Before the press may close, a proximity switch confirms that the robot's lower arm tube is up. Design its holder.

Datum is the saddle's top face on the tube's axis, with y to the rear. The switch is M12 × 1 and 62 mm long, and lies along y at x = 38, z = 24. Its face looks forward at a flag whose surface is at y = 45.5, and needs a 2 mm gap that can be set. Two nuts, 17 across flats, come with it.

The saddle is solid aluminium only from y = 97 to 142 here. A belt clamp passes on one side, out to x = 25, and the column's leg on the other, from x = 69. Above, a block with a 25 mm hole over (38, 123) takes a shock absorber that reaches down to z = 47 and is fitted last. The switch weighs 30 g. 60 a year.

The switch has to sit ahead of the saddle's solid part, so I use an angle whose foot reaches back onto it. It is laser-cut from 3 mm mild steel, folded once and zinc plated. A 30 g switch asks no more.

The upright leg stands at y = 80 and is 36 mm high. Its 12.2 mm hole is at z = 24. One nut on each side clamps the switch and sets the gap, with no slot to slip.

The foot runs to y = 140. Two M5 screws at y = 116 and 130 hold it, in line with the absorber's place, so a driver comes straight down before the absorber goes in. At 20 mm wide, from x = 28 to 48, the bracket clears the belt clamp by 3 mm and the column's leg by 21.

CAD program (CadQuery, mm):

```python
"""Switch bracket. Holds the arm-up switch behind the lower tube."""

import cadquery as cq

CLEARANCE = {3: 3.4, 4: 4.5, 5: 5.5, 6: 6.6, 8: 9, 10: 11, 12: 13.5, 16: 17.5, 20: 22}  # ISO 273, medium

STAGE_STROKE = 900  # each stage of a telescope: 1800 at the tool
SADDLE_Y = (-264, 142)
COLUMN_Z = (-217, 1072)
TUBE_W = 75
FLAG_T = 8
SWITCH_GAP = 2
SWITCH_PLATE_Y = 80
LIFT_SWITCH_AT = (38, TUBE_W / 2 + FLAG_T + SWITCH_GAP, 24)
LIFT_ABSORBER_AT = (0, 123, COLUMN_Z[1] - STAGE_STROKE)

x, _, z = LIFT_SWITCH_AT
thick = 3
radius = thick  # inside the bend
bend = radius + thick  # outside the bend
top = z + 12
end = SADDLE_Y[1] - 2
SWITCH_BRACKET_SCREWS = [(x, LIFT_ABSORBER_AT[1] - 7), (x, LIFT_ABSORBER_AT[1] + 7)]

# The folded sheet
bracket = (
    cq.Workplane("YZ", origin=(x - 10, 0, 0))
    .moveTo(SWITCH_PLATE_Y, top)
    .lineTo(SWITCH_PLATE_Y, bend)
    .tangentArcPoint((SWITCH_PLATE_Y + bend, 0), relative=False)
    .lineTo(end, 0)
    .lineTo(end, thick)
    .lineTo(SWITCH_PLATE_Y + bend, thick)
    .tangentArcPoint((SWITCH_PLATE_Y + thick, bend), relative=False)
    .lineTo(SWITCH_PLATE_Y + thick, top)
    .close()
    .extrude(20)
)

# The switch's hole
bracket = bracket.cut(
    cq.Workplane("XZ", origin=(x, SWITCH_PLATE_Y, z)).circle(12.2 / 2).extrude(-thick)
)

# Clearance holes for the M5 screws
bracket = bracket.cut(
    cq.Workplane("XY").pushPoints(SWITCH_BRACKET_SCREWS).circle(CLEARANCE[5] / 2).extrude(thick)
)

result = bracket
```
